One loose lid has to close two vessels of a steaming set, a pot and the strainer that stands in it. Both mouths have a 300 mm bore, a flat rim 318 mm across and a 4 mm radius at the inner edge. Steam should stay in, but no pressure may build up, and the drips should fall back inside.

A rod handle will be welded on top, with feet centred 68 mm either side of the middle and reaching out to 81 mm. The handle should stand as low as possible, because shelf height is short. The lid sees steam at 100 °C, daily washing and knocks.

Steam and washing suit 304 stainless; 1 mm sheet is drawn and crowned in one stroke.

A wall 298 mm across drops into either mouth with 1 mm of play a side, and a flat flange of 318 mm covers the rim. Under the flange the corner radius is 2 mm, smaller than the mouth's 4 mm, so the flange lies flat and the corner does not ride on the edge. Nothing holds the lid down, so surplus steam simply lifts it.

The panel is sunk 12 mm, which lowers the handle. A flat sheet this wide would pop in and out, so the middle rises 9 mm in a crown 240 mm across. That is wide enough for both feet, and its top still stays 3 mm below the flange's. Drips run down the underside of the crown to the flat margin and fall inside the mouth.

The model, in FreeCAD:

```python
"""Lid."""

import math

import FreeCAD as App
import Part
from FreeCAD import Vector

RIM_R = 159
RIM_EDGE = 0.3  # the trimmed edge of each rim and of the lid is broken above and below
SPIGOT_R = 149  # insert and lid: 1 mm of play a side in either mouth
LID_T = 1
LID_DEPTH = 12
LID_BEND = 3
CROWN_R = 120
CROWN_H = 9
CROWN_BLEND = 10

# the crown's sphere, and where its blend into the flat floor begins and ends
sphere_r = (CROWN_R**2 + CROWN_H**2) / (2 * CROWN_H)
sphere_z = CROWN_H - sphere_r
blend_x = math.sqrt((sphere_r + CROWN_BLEND) ** 2 - (CROWN_BLEND - sphere_z) ** 2)
under_x = blend_x * sphere_r / (sphere_r + CROWN_BLEND)
upper_x = blend_x * (sphere_r + LID_T) / (sphere_r + CROWN_BLEND)


def on_crown(x, r):
    """The point at x on the crown's arc of radius r."""
    return (x, sphere_z + math.sqrt(r**2 - x**2))


def line(start, end):
    """A straight edge between two (x, z) points."""
    return Part.makeLine(Vector(start[0], 0, start[1]), Vector(end[0], 0, end[1]))


def arc(start, end, centre):
    """The shorter arc about centre between two (x, z) points."""
    a = Vector(start[0], 0, start[1])
    b = Vector(end[0], 0, end[1])
    c = Vector(centre[0], 0, centre[1])
    out = (a - c) + (b - c)
    middle = c + out * ((a - c).Length / out.Length)
    return Part.Arc(a, middle, b).toShape()


wall_r = SPIGOT_R - LID_T
floor_r = SPIGOT_R - LID_BEND - LID_T  # where the floor turns up into the spigot
brim_r = SPIGOT_R + LID_BEND - LID_T  # where the spigot has turned out into the rim
top = LID_DEPTH + LID_T

# centres of the arcs, shared by the underside and the upper face
crown_c = (0, sphere_z)
blend_c = (blend_x, CROWN_BLEND)
floor_c = (floor_r, LID_T + LID_BEND)
brim_c = (brim_r, top - LID_BEND)

under = on_crown(under_x, sphere_r)
upper = on_crown(upper_x, sphere_r + LID_T)

profile = Part.Wire([
    # underside, axis to rim
    arc((0, CROWN_H), under, crown_c),
    arc(under, (blend_x, 0), blend_c),
    line((blend_x, 0), (floor_r, 0)),
    arc((floor_r, 0), (SPIGOT_R, LID_BEND + LID_T), floor_c),
    line((SPIGOT_R, LID_BEND + LID_T), (SPIGOT_R, top - LID_BEND)),
    arc((SPIGOT_R, top - LID_BEND), (brim_r, LID_DEPTH), brim_c),
    # rim with a dressed edge
    line((brim_r, LID_DEPTH), (RIM_R - RIM_EDGE, LID_DEPTH)),
    line((RIM_R - RIM_EDGE, LID_DEPTH), (RIM_R, LID_DEPTH + RIM_EDGE)),
    line((RIM_R, LID_DEPTH + RIM_EDGE), (RIM_R, top - RIM_EDGE)),
    line((RIM_R, top - RIM_EDGE), (RIM_R - RIM_EDGE, top)),
    # upper face, rim to axis
    line((RIM_R - RIM_EDGE, top), (brim_r, top)),
    arc((brim_r, top), (wall_r, top - LID_BEND), brim_c),
    line((wall_r, top - LID_BEND), (wall_r, LID_T + LID_BEND)),
    arc((wall_r, LID_T + LID_BEND), (floor_r, LID_T), floor_c),
    line((floor_r, LID_T), (blend_x, LID_T)),
    arc((blend_x, LID_T), upper, blend_c),
    arc(upper, (0, CROWN_H + LID_T), crown_c),
    line((0, CROWN_H + LID_T), (0, CROWN_H)),
])

result = Part.Face(profile).revolve(Vector(0, 0, 0), Vector(0, 0, 1), 360)
Part.show(result)
```
